Please design the panel that closes two empty units of a 19-inch rack while letting air through.

Take the middle of its front face as datum. M6 screws hold it to the posts at 232.55 mm left and right and 38.1 mm up and down; either post may be 1 mm out sideways. The posts' inner edges are 225 mm from the middle, and the panel rests on their front faces. Neighbouring panels begin 44.45 mm above and below. Overall width is 482.6 mm, to EIA-310. Cables lie 10 mm behind the posts' faces.

At least a third of the opening between the posts must stay free, but nothing 6 mm across may pass. A 50 N hand push in the middle must leave no bend. Keep it under 350 g.

It lives indoors, must not rust and should be dark. We need 4,000 a year, cheaply. Our tools tear any strip of metal narrower than it is thick.

Air and stiffness pull against each other here. Thick metal needs wide strips between the vents, so I use 1 mm DC01 steel and get the stiffness from folds.

Flanges along the top and bottom make the panel 9 mm deep. With the solid borders they give about 41 mm³ of section modulus, so 50 N over 450 mm causes 137 MPa, against a yield of about 210 MPa. They are 437 mm long to pass between the posts. Reliefs 3 mm deep at their ends reach past the bends, so the flat ears do not tear.

The 819 holes are 5 mm across on a 6 mm stagger, leaving 1 mm between them. They open 40% of the space, and about 38% once coated.

Slots of 9.5 x 7 mm take up the posts' sideways error. The 88.1 mm height leaves 0.8 mm for the coat and the neighbours.

A turret press punches the blank and a brake folds it. Powder coating comes last, so that it covers the hole edges.

CAD program (FreeCAD, mm):

```python
"""Panel. Origin in the middle of the front face; the flanges point to +y."""

from math import radians, sin

import FreeCAD as App
import Part
from FreeCAD import Vector

UNIT = 44.45
UNITS = 2
WIDTH = 482.6
HEIGHT = UNITS * UNIT - 0.8
SLOT_SPAN_X = 465.1
SLOT_SPAN_Z = 76.2
SLOT_LENGTH = 9.5  # for M6 rack screws
SLOT_WIDTH = 7
THICKNESS = 1
DEPTH = 9
FLANGE_LENGTH = 437  # passes the 450 between the posts
BEND_RADIUS = 1.2  # inside
CORNER_RADIUS = 2
RELIEF_WIDTH = 1.2
RELIEF_DEPTH = 3
VENT_DIAMETER = 5  # before the coat, 63% of the field is open, and 40% of the face between the posts
VENT_PITCH = 6
VENT_ANGLE = 60
VENT_COLUMNS = 78
VENT_ROWS = 11  # in a long column; a short one has one less
COLUMN_PITCH = VENT_PITCH * sin(radians(VENT_ANGLE))
OUTER_RADIUS = BEND_RADIUS + THICKNESS
RELIEF_SPAN = FLANGE_LENGTH + RELIEF_WIDTH

X_AXIS = Vector(1, 0, 0)
Y_AXIS = Vector(0, 1, 0)
Z_AXIS = Vector(0, 0, 1)


def centred_box(length, depth, height, y=0):
    """Box centred in x and z that starts at y."""
    return Part.makeBox(length, depth, height, Vector(-length / 2, y, -height / 2))


def edges_along(shape, axis, y):
    """Edges parallel to the axis with their middle at y."""
    return [
        edge
        for edge in shape.Edges
        if abs(edge.tangentAt(edge.FirstParameter).dot(axis)) > 0.999
        and abs(edge.CenterOfMass.y - y) < 1e-5
    ]


def grid(pitch_x, pitch_z, columns, rows):
    """Points of a grid centred on the origin."""
    return [
        Vector((i - (columns - 1) / 2) * pitch_x, 0, (j - (rows - 1) / 2) * pitch_z)
        for i in range(columns)
        for j in range(rows)
    ]


def slot(length, width):
    """Cutter for a slot along x, as deep as the sheet."""
    r = width / 2
    c = length / 2 - r
    outline = [
        Part.LineSegment(Vector(-c, 0, r), Vector(c, 0, r)),
        Part.Arc(Vector(c, 0, r), Vector(c + r, 0, 0), Vector(c, 0, -r)),
        Part.LineSegment(Vector(c, 0, -r), Vector(-c, 0, -r)),
        Part.Arc(Vector(-c, 0, -r), Vector(-c - r, 0, 0), Vector(-c, 0, r)),
    ]
    wire = Part.Wire([curve.toShape() for curve in outline])
    return Part.Face(wire).extrude(Vector(0, THICKNESS, 0))


# Channel: the face with both flanges
inside = centred_box(FLANGE_LENGTH, DEPTH, HEIGHT - 2 * THICKNESS, THICKNESS)
inside = inside.makeFillet(BEND_RADIUS, edges_along(inside, X_AXIS, THICKNESS))
channel = centred_box(FLANGE_LENGTH, DEPTH, HEIGHT)
channel = channel.makeFillet(OUTER_RADIUS, edges_along(channel, X_AXIS, 0))
channel = channel.cut(inside)
channel = channel.makeFillet(CORNER_RADIUS, edges_along(channel, Z_AXIS, DEPTH))

# Ears, with a relief beside each end of the flanges
ears = centred_box(WIDTH, THICKNESS, HEIGHT)
ears = ears.makeFillet(CORNER_RADIUS, edges_along(ears, Y_AXIS, THICKNESS / 2))
relief = slot(2 * RELIEF_DEPTH, RELIEF_WIDTH).rotated(Vector(0, 0, 0), Y_AXIS, 90)
ears = ears.cut([relief.translated(p) for p in grid(RELIEF_SPAN, HEIGHT, 2, 2)])
ears = ears.cut(centred_box(FLANGE_LENGTH, THICKNESS, HEIGHT))
panel = channel.fuse(ears).removeSplitter()

# Mounting slots
mounting_slot = slot(SLOT_LENGTH, SLOT_WIDTH)
panel = panel.cut([mounting_slot.translated(p) for p in grid(SLOT_SPAN_X, SLOT_SPAN_Z, 2, 2)])

# Vents: the long columns begin at the left, the short ones end at the right
for shift, rows in ((-COLUMN_PITCH / 2, VENT_ROWS), (COLUMN_PITCH / 2, VENT_ROWS - 1)):
    vents = [
        Part.makeCylinder(VENT_DIAMETER / 2, THICKNESS, p + Vector(shift, 0, 0), Y_AXIS)
        for p in grid(2 * COLUMN_PITCH, VENT_PITCH, VENT_COLUMNS // 2, rows)
    ]
    panel = panel.cut(vents)

result = panel
Part.show(result)
```
